Two identical guides, one 80 mm above the other, keep the load-carrying pillar of a weighing cell upright. Positions are x/y in mm, from the midplane and rearward from the front bending line.

- Bend freely about lines at y 0 and y 89, for a pillar travel of ±0.02 mm.
- Pillar seat: y -15 to -3, M3 screws at ±11/-9.
- Frame seat: from y 91, M3 screws at ±7/96 and ±15/96. In the upper position its left and right halves, 4 mm apart, are tilted separately for trimming.
- Transmit 20 N of push or pull: 11.7 N on the pan's arm, 136.5 mm forward, over 80 mm of height.
- Clear 16 mm posts at 0/17 and 0/73 (lower position) and a 10 mm weight at 0/19 (upper).
- Fit between plates at x ±20.
- Work from 5 to 40 °C beside aluminium parts.
- 6,000 a year.

A guide has to be stiff along its length and almost free to bend at two lines. It is a 2 mm plate of 7075-T6, thinned to 0.1 mm over 2 mm at each line. Bending stiffness rises with the cube of thickness, so 0.2 mm hinges would resist eight times as much.

Strength allows the thin section. The rear hinge is the narrower, 34 mm in all, and 20 N gives 20 / (34 x 0.1) = 5.9 MPa. The aluminium also grows with the parts it joins.

A window of 22 x 77 mm clears the posts by at least 2 mm and leaves two side bars 8 mm wide. From the window a 4 mm slot runs out through the rear end, so each rear foot can follow its own half of the trimmed seat.

The outline is laser-cut. Only the hinges are wire-cut, both from the same face, which keeps the slow cutting short.

The model, in build123d:

```python
"""Guide. The front bending line, y 0 in the brief, lies at y 223 here."""

from build123d import *

CLEAR_M3 = 3.4
CELL_X = 20
GUIDE_X = 19
GUIDE_T = 2
GUIDE_HINGE_T = 0.1
GUIDE_HINGE_L = 2
PILLAR_Y = (208, 220)
PILLAR_MID = sum(PILLAR_Y) / 2
GUIDE_HINGES, GUIDE_WINDOW, GUIDE_END = (223, 312), (-11, 11, 229, 306), 324
PILLAR_SCREWS, GUIDE_SCREWS = [(11, PILLAR_MID), (-11, PILLAR_MID)], [(x, GUIDE_END - 5) for x in (15, 7, -7, -15)]
TONGUE_X = 2
COIL_Y = 283
ADD = Mode.ADD
CUT = Mode.SUBTRACT


def side(x):
    return Plane.YZ.offset(x)


def rect(u0, u1, v0, v1, r=0):
    return [(u0, v0, r), (u1, v0, r), (u1, v1, r), (u0, v1, r)]


def outline(corners, inset=0):
    """A sketch through corners (u, v) or (u, v, radius)."""
    with BuildSketch() as sketch:
        with BuildLine():
            Polyline(*[c[:2] for c in corners], close=True)
        make_face()
        for u, v, r in (c for c in corners if len(c) == 3 and c[2]):
            fillet(sketch.vertices().sort_by_distance((u, v, 0))[0], r)
        if inset:
            offset(amount=-inset, kind=Kind.INTERSECTION)
    return sketch.sketch


def pad(plane, shape, depth, draft=0, mode=ADD):
    """Extrudes corners or a sketch from a plane; the draft narrows it on its way."""
    for face in (outline(shape) if isinstance(shape, list) else shape).faces():
        solid = Solid.extrude(face, (0, 0, depth))
        if draft:
            flanks = solid.faces().filter_by(Plane.XY, reverse=True)
            solid = solid.draft(flanks, Plane.XY, draft if depth > 0 else -draft)
        add(plane * solid, mode=mode)


def bosses(plane, places, d, depth, draft=0, mode=ADD):
    with BuildSketch() as circles:
        with Locations(*places):
            Circle(d / 2)
    pad(plane, circles.sketch, depth, draft, mode)


def holes(plane, places, d, depth, draft=0):
    bosses(plane, places, d, depth, draft, CUT)


def plate(corners, t, bores=()):
    """A flat piece on z = 0 with holes (places, diameter)."""
    with BuildPart() as piece:
        pad(Plane.XY, corners, t)
        for places, d in bores:
            holes(Plane.XY, places, d, t)
    return piece.part


def notches(hinges, length, *spans):
    return [rect(v - length / 2, v + length / 2, *span, 0.15) for v in hinges for span in spans]


GUIDE_CUTS = notches(GUIDE_HINGES, GUIDE_HINGE_L, (GUIDE_HINGE_T, GUIDE_T + 1))


def guide_blank():
    with BuildPart() as guide:
        add(plate(rect(-GUIDE_X, GUIDE_X, PILLAR_Y[0], GUIDE_END, 1), GUIDE_T, [(PILLAR_SCREWS + GUIDE_SCREWS, CLEAR_M3)]))
        pad(Plane.XY, rect(*GUIDE_WINDOW, 4), GUIDE_T, mode=CUT)
        pad(Plane.XY, rect(-TONGUE_X, TONGUE_X, COIL_Y, GUIDE_END), GUIDE_T, mode=CUT)
    return guide.part


blank = guide_blank()
pockets = GUIDE_CUTS

with BuildPart() as piece:
    add(blank)
    for pocket in pockets:
        pad(side(-CELL_X), pocket, 2 * CELL_X, mode=CUT)

result = piece.part
```
